This plate closes the top of a drone's rear electronics bay and holds the upper halves of the two rear arm clamps. Take x across and y rearward from the frame's centre. It rests on two risers, 25 mm wide, at x = ±184.5 from y = 150 to 300, with M5 studs at y = 205, 255 and 288. The arm seats, 45 × 60 mm, lie at (±238, 231) along arms 43° from x; each has four M5 screws at ±13 along and ±24.5 across, of which only the two at -13 along, nearer the frame, pass this plate, and two 5 mm pins at ±24.5 across, and pushes inward with 1.8 kN. A canopy is screwed on with M3 at (±158, 183 and 273), and antenna cables rise through the middle. In front of y = 165, between the risers, hopper lids swing open. Rain and washing reach it; 40 are needed a year.

The arms push on this plate's ends, and their pushes meet through its middle. I use 3 mm 6061-T6, laser-cut and anodised. Two 5 mm pins a seat give 1,800 / 30 = 60 MPa of bearing, and their holes are reamed together with the seats.

An ear at each side covers the arm seat, out to x = ±278. It has holes for all four screws; the outer two stay empty, since those screws come from below and end in the seat. Over the risers the plate starts at y = 148, so it covers their ends. Between them it steps back to y = 165 and leaves the lids their room.

A window of 284 × 95 mm with 15 mm corners takes out mass and lets the antenna cables through. It leaves strips of 18 mm in front and 22 mm behind, which brace the risers across the bay. Alone they are too weak. The arms press 1,800 × cos 43° = 1.3 kN across the bay, and the line of each push meets its riser at y = 181, so the front strip takes most of it. That strip has 18 × 3³ / 12 = 40.5 mm⁴ and buckles at π² × 69,000 × 40.5 / 284² = 0.34 kN with hinged ends, and at 1.4 kN even with rigid ones, which leaves no safe margin. So each strip has an aluminium angle of 15 × 15 × 2 mm, 340 mm long, under its outer edge, held from below by six M3 × 5 screws tapped into the plate every 60 mm, 9 mm from that edge. The angles are pieces of their own, drilled 3.4 mm to match, and are screwed on before the plate goes onto the risers. The angle alone has 480 mm⁴ about its weakest axis, which lies aslant to its legs, and bears π² × 69,000 × 480 / 344² = 2.8 kN over the 344 mm between the risers with hinged ends, twice the push. The canopy's four M3 threads are tapped directly into the plate, since the canopy is light and rarely removed.

CAD program (build123d, mm):

```python
"""Roof."""

import math
from typing import NamedTuple
from build123d import *

SIDES = (-1, 1)
Z = Vector(0, 0, 1)
UP = (Align.CENTER, Align.CENTER, Align.MIN)
CLEAR = {3: 3.4, 4: 4.5, 5: 5.5, 8: 8.5}  # clearance holes
PITCH = {3: 0.5, 4: 0.7, 5: 0.8, 6: 1, 8: 1.25, 12: 1, 16: 1.5}
PLATE = 3
RAIL_W = 25
BAY_X = 172
RAIL_X = BAY_X + RAIL_W / 2
FRAME_REAR = 300
BAY_FRONT = 165
LEG_Y, SOCKET_BOLT = 230, 25
REAR_BOLT_Y = 288
SEAT_X = 238
SEAT_Y = 231
ARM_HEADING = 43
SADDLE_BOLT_Y = 24.5
SADDLE_BOLTS = [(i * 13, j * SADDLE_BOLT_Y) for i in SIDES for j in SIDES]
SHEAR_PIN = (5, 12)
AVIONICS_Y = 228
CANOPY_SCREWS = [(i * 158, AVIONICS_Y + j * 45) for i in SIDES for j in SIDES]


class Bore(NamedTuple):
    """A drilled hole. thread: its tapped depth; fit: it is reamed."""
    at: tuple
    along: tuple
    d: float
    depth: float
    thread: float = 0
    fit: bool = False


def tan(degrees):
    return math.tan(math.radians(degrees))


def polar(radius, degrees):
    return radius * math.cos(math.radians(degrees)), radius * math.sin(math.radians(degrees))


def peg(at, along, d, length, mode=Mode.ADD, draft=0):
    """A round boss or hole that starts at a point; with draft it narrows on its way."""
    with Locations(Plane(at, z_dir=along)):
        if draft:
            Cone(d / 2, d / 2 - length * tan(draft), length, align=UP, mode=mode)
        else:
            Cylinder(d / 2, length, align=UP, mode=mode)


def drill(bores):
    """Threads are plain at the major diameter; the tapping drill goes on below them."""
    for bore in bores:
        if bore.thread and bore.thread < bore.depth:
            peg(bore.at, bore.along, round(bore.d - PITCH[bore.d], 1), bore.depth, Mode.SUBTRACT)
        peg(bore.at, bore.along, bore.d, bore.thread or bore.depth, Mode.SUBTRACT)


def draw(corners, mode=Mode.ADD):
    """A closed outline in the open sketch; a third number rounds that corner."""
    with BuildSketch() as shape:
        Polygon(*[c[:2] for c in corners], align=None)
        for x, y, radius in (c for c in corners if len(c) > 2):
            fillet(shape.vertices().sort_by_distance((x, y, 0))[0], radius)
    face = shape.sketch.face()
    add(face if face.normal_at().Z > 0 else -face, mode=mode)


def mirrored(half):
    """The corners of an outline that is symmetric about x = 0."""
    return [*half, *[(-c[0], *c[1:]) for c in reversed(half)]]


def round_holes(points, d):
    with Locations(*points):
        Circle(d / 2, mode=Mode.SUBTRACT)


def tapped_through(points, d, thickness):
    return [Bore((x, y, thickness), -Z, d, thickness, thickness) for x, y in points]


def reamed_through(points, d, thickness):
    return [Bore((x, y, thickness), -Z, d, thickness, fit=True) for x, y in points]


def seat_point(along, across):
    """A point on the right rear arm seat, in plan."""
    (ax, ay), (bx, by) = polar(along, ARM_HEADING), polar(across, ARM_HEADING + 90)
    return SEAT_X + ax + bx, SEAT_Y + ay + by


def both_sides(points):
    return [(i * x, y) for x, y in points for i in SIDES]


EDGE_X = BAY_X + RAIL_W + 4
EAR = [(EDGE_X, 148, 20), (*seat_point(26, -35), 6), (*seat_point(26, 35), 6)]
REAR_EDGE = [*EAR, (EDGE_X, FRAME_REAR, 4)]
REAR_SEAT_BOLTS = both_sides([seat_point(*p) for p in SADDLE_BOLTS])
FRONT_LEG_BOLTS = both_sides([(RAIL_X, -LEG_Y + j * SOCKET_BOLT) for j in SIDES])
REAR_LEG_BOLTS = [(x, -y) for x, y in FRONT_LEG_BOLTS]
CORNER_BOLTS = both_sides([(RAIL_X, REAR_BOLT_Y)])
STUDS = CORNER_BOLTS + REAR_LEG_BOLTS
REAR_PINS = both_sides([seat_point(0, j * SADDLE_BOLT_Y) for j in SIDES])
ANGLE_SCREWS = both_sides([(x, y) for x in (30, 90, 150) for y in (BAY_FRONT + 9, FRAME_REAR - 9)])  # they hold a 15 x 15 x 2 angle under each strip, against buckling
ROOF_BORES = tapped_through(CANOPY_SCREWS + ANGLE_SCREWS, 3, PLATE) + reamed_through(REAR_PINS, SHEAR_PIN[0], PLATE)


def window(half_width, y0, y1, radius=6):
    draw(mirrored([(half_width, y0, radius), (half_width, y1, radius)]), Mode.SUBTRACT)


def roof_flat():
    with BuildSketch() as flat:
        draw(mirrored([(BAY_X, BAY_FRONT, 2), (BAY_X, 148, 3), (EDGE_X, 148, 6), *REAR_EDGE[1:]]))
        window(142, BAY_FRONT + 18, FRAME_REAR - 22, 15)
        round_holes(REAR_SEAT_BOLTS + STUDS, CLEAR[5])
    return flat.sketch


flat = roof_flat()
thickness = PLATE
bores = ROOF_BORES

with BuildPart() as piece:
    extrude(flat, thickness)
    drill(bores)

result = piece.part
```
